In a drone's lift motor this part joins the magnet ring, the shaft and the propeller, turns at up to 4,800 rpm and should also drive cooling air through the motor. From the motor plate's top, the magnet ring (160 mm bore, 168 outside, six countersunk M4 holes round it at 91 mm) ends at 96 mm, the upper bearing's inner ring at 84 and the coils at 83; the shaft is 26.06 mm thick with a 34 mm head whose underside lies at 124; and the propeller sits at 143 with four M6 screws on a 52 mm circle, reaching in 10 mm. A shell roof at 124 mm leaves a 116 mm round opening; the propeller pulls up with 750 N and takes 40 N m at peak, and 20 are needed a year.

I turn the bell from 6061-T6 bar and then mill six openings from below. What stays between them are six straight spokes, 6 mm thick and 33 mm tall, which act as fan vanes whichever way the motor turns.

A rim of 160.06 mm presses 10 mm into the magnet ring, and six radial M4 threads lock it. The 26 mm bore presses onto the shaft. The head lies in a 35 mm counterbore at 124 mm, so lift pulls the bell up against steel and doesn't rely on the press fit. A 31 mm boss underneath meets the bearing's inner ring.

The vanes are 144 mm across and end at 119 mm, under the shell's roof. Only the 74 mm hub rises through the opening to the propeller. Its M6 threads are 13 mm deep. At 26 mm radius, 40 N m puts 385 N on each screw if friction gives no help.

CAD program (CadQuery, mm):

```python
"""Rotor bell."""

import math
import cadquery as cq

PITCH = {3: 0.5, 4: 0.7, 5: 0.8, 6: 1, 10: 1.5}  # ISO metric coarse
EDGE_BREAK = 0.5
TOWER_TOP = 84
YOKE_D = 168
YOKE_BORE = 160
YOKE_TOP = 96
BELL_BOSS_D, BELL_Z, BELL_RIM, BELL_HUB_D, BELL_TOP, BELL_BORE, BELL_FIT = 31, 86, 98, 74, 143, 26, 0.06
VANES, VANE_T, VANE_D, VANE_TOP = 6, 6, 144, 119
SECTOR_D, SECTOR_NOSE, SECTOR_CORNER, SECTOR_FLOOR = 146, 14, 7, 121
SHAFT_HEAD_D = 34
SHAFT_HEAD_Z = 124
PROP_CIRCLE = 52


def polar(radius, bearing):
    return radius * math.cos(math.radians(bearing)), radius * math.sin(math.radians(bearing))


def tapped(at, size, depth):
    """Tapped holes and their tap drillings, down from the points of a workplane."""
    drilling = at.circle((size - PITCH[size]) / 2).extrude(-(depth + 3 * PITCH[size]))
    thread = at.circle(size / 2).extrude(-depth)
    return drilling.union(thread)


def broken(points, corners):
    """The profile with a chamfer at each of the numbered corners."""
    out = []
    for k, point in enumerate(points):
        here = cq.Vector(point)
        sides = (cq.Vector(points[k - 1]), cq.Vector(points[(k + 1) % len(points)]))
        out += [(here + (side - here).normalized() * EDGE_BREAK).toTuple()[:2] for side in sides] if k in corners else [point]
    return out


RING_SCREW_Z = (BELL_Z + YOKE_TOP) / 2
SECTORS = [k * 360 / VANES for k in range(VANES)]  # bearings; a screw of the magnet ring stands in the middle of each
BELL_PROFILE = broken([(BELL_BORE / 2, TOWER_TOP), (BELL_BOSS_D / 2, TOWER_TOP), (BELL_BOSS_D / 2, BELL_Z), ((YOKE_BORE + BELL_FIT) / 2, BELL_Z),
                       ((YOKE_BORE + BELL_FIT) / 2, YOKE_TOP), (YOKE_D / 2, YOKE_TOP), (YOKE_D / 2, BELL_RIM), (VANE_D / 2, BELL_RIM),
                       (VANE_D / 2, VANE_TOP), (BELL_HUB_D / 2, VANE_TOP), (BELL_HUB_D / 2, BELL_TOP), (SHAFT_HEAD_D / 2 + 0.5, BELL_TOP),
                       (SHAFT_HEAD_D / 2 + 0.5, SHAFT_HEAD_Z), (BELL_BORE / 2, SHAFT_HEAD_Z)], (3, 10, 11, 13))


def bell_sector():
    """The opening between two vanes, about +x."""
    half = 180 / VANES
    apex = VANE_T / 2 / math.sin(math.radians(half))
    corner = half - math.degrees(math.asin(VANE_T / SECTOR_D))  # bearing at which the vane's side meets the circle
    return (
        cq.Workplane("XY", origin=(0, 0, BELL_Z))
        .moveTo(apex, 0)
        .lineTo(*polar(SECTOR_D / 2, -corner))
        .threePointArc((SECTOR_D / 2, 0), polar(SECTOR_D / 2, corner))
        .close()
        .extrude(SECTOR_FLOOR - BELL_Z)
        .edges("|Z").edges("<X").fillet(SECTOR_NOSE)
        .edges("|Z").edges(">X").fillet(SECTOR_CORNER)
    )


bell = cq.Workplane("XZ").polyline(BELL_PROFILE).close().revolve(360, (0, 0, 0), (0, 1, 0))

sector = bell_sector()
for bearing in SECTORS:
    bell = bell.cut(sector.rotate((0, 0, 0), (0, 0, 1), bearing))

ring_screw = tapped(cq.Workplane("YZ", origin=((YOKE_BORE + BELL_FIT) / 2, 0, RING_SCREW_Z)), 4, 9)
for bearing in SECTORS:
    bell = bell.cut(ring_screw.rotate((0, 0, 0), (0, 0, 1), bearing))

prop_screws = tapped(cq.Workplane("XY", origin=(0, 0, BELL_TOP)).polarArray(PROP_CIRCLE / 2, 45, 360, 4), 6, 13)
bell = bell.cut(prop_screws)

result = bell
```
